Background: a robot's heaviest joints each have a frameless motor behind a reducer. This part houses the motor and joins it to both reducer and structure. Datum: the face that seats on the structure.
- Structure, at one of the two joints: a 92 mm bore, with 16 M5 screws on a 102 mm circle. Behind it the room is 100 mm across. At the other joint the part hangs on the reducer alone, by the same circle of screws.
- Reducer: 112 mm across, on the same screws, with a centring spigot 85 mm across and 2 long.
- Stator: 85 mm across, iron 26 long, ending 1.5 mm behind the datum; windings stand 3 mm out at each end. Its leads leave at a radius of 37.7.
- Rotor bearing: 37 across and 7 wide, behind the stator, fitted from the rear.
- Brake behind that: three M3 screws on a 52 mm circle.
- Up to 650 N m passes from reducer to structure in a blow. The 220 W motor must shed its heat.
- 120 a year.

Stator, rotor bearing and reducer must share one axis, so one turned piece carries all three seats. I choose 6061-T6, which leads the motor's heat into the parts clamped to it.

A flange 112 mm across and 4 thick lies between reducer and structure, with 16 clearance holes. The screws pass through and clamp it, so 650 N m is 650/(16 × 0.051) = 800 N per screw, carried by friction. The 85 mm bore takes the stator and, at its mouth, the reducer's spigot. A ledge 1 mm high stops the stator's iron, and the winding has 1 mm behind it.

The body is 92 mm across, which leaves a 3.5 mm wall. The end wall is 8.5 mm thick and holds the whole bearing against a 1.5 mm lip. The bearing enters from behind, and the brake's face keeps it there. A 7 mm hole lets the leads out.

The model, in CadQuery:

```python
"""Motor can 32."""

import cadquery as cq

SLIP = 0.04
LEAD_IN = 0.5
CLEAR = 5.5
END_TURNS = 3
ROTOR_BEARING_W = 7
LEAD_HOLE = 7
FLANGE = 4
STATOR_FRONT = 1.5

case_d, case_pcd, case_n = 112, 102, 16
can_d = 92
stator_d, stator_h = 85, 32
bearing_d = 37
brake_pcd = 52

can_back = -(stator_h + ROTOR_BEARING_W + 1)
lead_radius = stator_d / 2 - 4.8


def make_motor_can():
    """The rear bearing goes in from behind, and the brake's face holds it against the shoulder."""
    back, shoulder = can_back, STATOR_FRONT - stator_h + END_TURNS
    floor, bore, stop = shoulder - END_TURNS - 1, bearing_d + 0.01, back + ROTOR_BEARING_W
    profile = [
        (stator_d / 2, FLANGE),
        (case_d / 2, FLANGE),
        (case_d / 2, 0),
        ((can_d - SLIP) / 2, 0),
        ((can_d - SLIP) / 2, back),
        (bore / 2, back),
        (bore / 2, stop),
        ((bearing_d - 4) / 2, stop),
        ((bearing_d - 4) / 2, floor),
        ((stator_d - 2) / 2, floor),
        ((stator_d - 2) / 2, shoulder),
        (stator_d / 2, shoulder),
    ]
    can = (
        cq.Workplane("XZ")
        .polyline(profile)
        .close()
        .revolve(360, (0, 0, 0), (0, 1, 0))
    )
    can = can.faces(">Z").edges(cq.selectors.RadiusNthSelector(0)).chamfer(LEAD_IN)
    can = can.faces("<Z").edges(cq.selectors.RadiusNthSelector(0)).chamfer(LEAD_IN)
    can = can.faces("<Z").edges(cq.selectors.RadiusNthSelector(-1)).chamfer(1)

    case_holes = (
        cq.Workplane("XY")
        .polarArray(case_pcd / 2, 180 / case_n, 360, case_n)
        .circle(CLEAR / 2)
        .extrude(FLANGE)
    )
    brake_holes = (
        cq.Workplane("XY", origin=(0, 0, back))
        .polarArray(brake_pcd / 2, 60, 360, 3)
        .circle(3 / 2)
        .extrude(floor - back)
    )
    lead_hole = (
        cq.Workplane("XY", origin=(lead_radius, 0, back))
        .circle(LEAD_HOLE / 2)
        .extrude(floor - back)
    )
    return can.cut(case_holes).cut(brake_holes).cut(lead_hole)


result = make_motor_can()
```
